The exhaust can of a small generating set hangs on its pipe at one end. It needs a second hold, or the engine's shaking will crack the pipe.

- The generator has a flat upright ear with two M8 threads, 18 mm deep, level and 78 mm apart. The first thread is the datum.
- The ear reaches 15 mm beyond each thread and 12 mm above them.
- The can is a steel tube, 63.5 mm across. Its axis runs parallel to the line of threads, 59 mm above them and 2.4 mm in front of the ear's face.
- It reaches from 95 mm before the datum to 311 mm past it; the pipe enters at the near end.
- Allow 200 N of shaking force at the can's axis, square to the ear.
- Hot surfaces; outdoors. One a year.

Engine and generator shake as one, so a stiff link between can and generator is right; nothing here has to flex.

The can's axis lies almost in the plane of the ear, so a flat plate is enough. At 4.76 mm thick, its middle falls under the can's axis and its top edge meets the tube along the lowest line. I weld it there over 158 mm. The edge runs on toward the can's free end, which is why the plate widens upward on that side.

Above the ear the plate bends: 200 N × 47 mm is 9.4 N m, and over the ear's 108 mm width that gives 23 MPa.

It is laser-cut from mild steel, which welds to the can, with two 9 mm holes for the M8 screws and 5 mm radii on the free corners. The paint is a heat-resistant grade.

The part in CadQuery (millimetres):

```python
"""Muffler stay."""

import cadquery as cq

PLATE_3_16 = 4.76
CLEAR = {3: 3.4, 4: 4.5, 5: 5.5, 6: 6.6, 8: 9, 10: 11, 12: 13.5, 14: 16, 16: 17.5}
MUFFLER_Z = 683
MUFFLER_D = 63.5
STAY_T = PLATE_3_16
STAY_SPAN = (42, 200)
STAY_FOOT = 611
STAY_SCREW_YS = (57, 135)
STAY_SCREW_Z = 624


def make_muffler_stay():
    """It ties the can to the generator, which shakes with the engine. x runs along the can toward its free end and y is up; the first thread, the datum, lies at (57, 624), and the ear's face is z = 0."""
    top = MUFFLER_Z - MUFFLER_D / 2
    return (
        cq.Workplane("XY")
        .polyline([(STAY_SPAN[0], STAY_FOOT), (STAY_SCREW_YS[1] + 15, STAY_FOOT), (STAY_SPAN[1], top - 10), (STAY_SPAN[1], top), (STAY_SPAN[0], top)])
        .close()
        .extrude(STAY_T)
        .edges("|Z")
        .filter(lambda e: e.Center().y < top - 1)
        .fillet(5)
        .faces(">Z")
        .workplane(origin=(0, 0, 0))
        .pushPoints([(y, STAY_SCREW_Z) for y in STAY_SCREW_YS])
        .hole(CLEAR[8])
    )


result = make_muffler_stay()
```
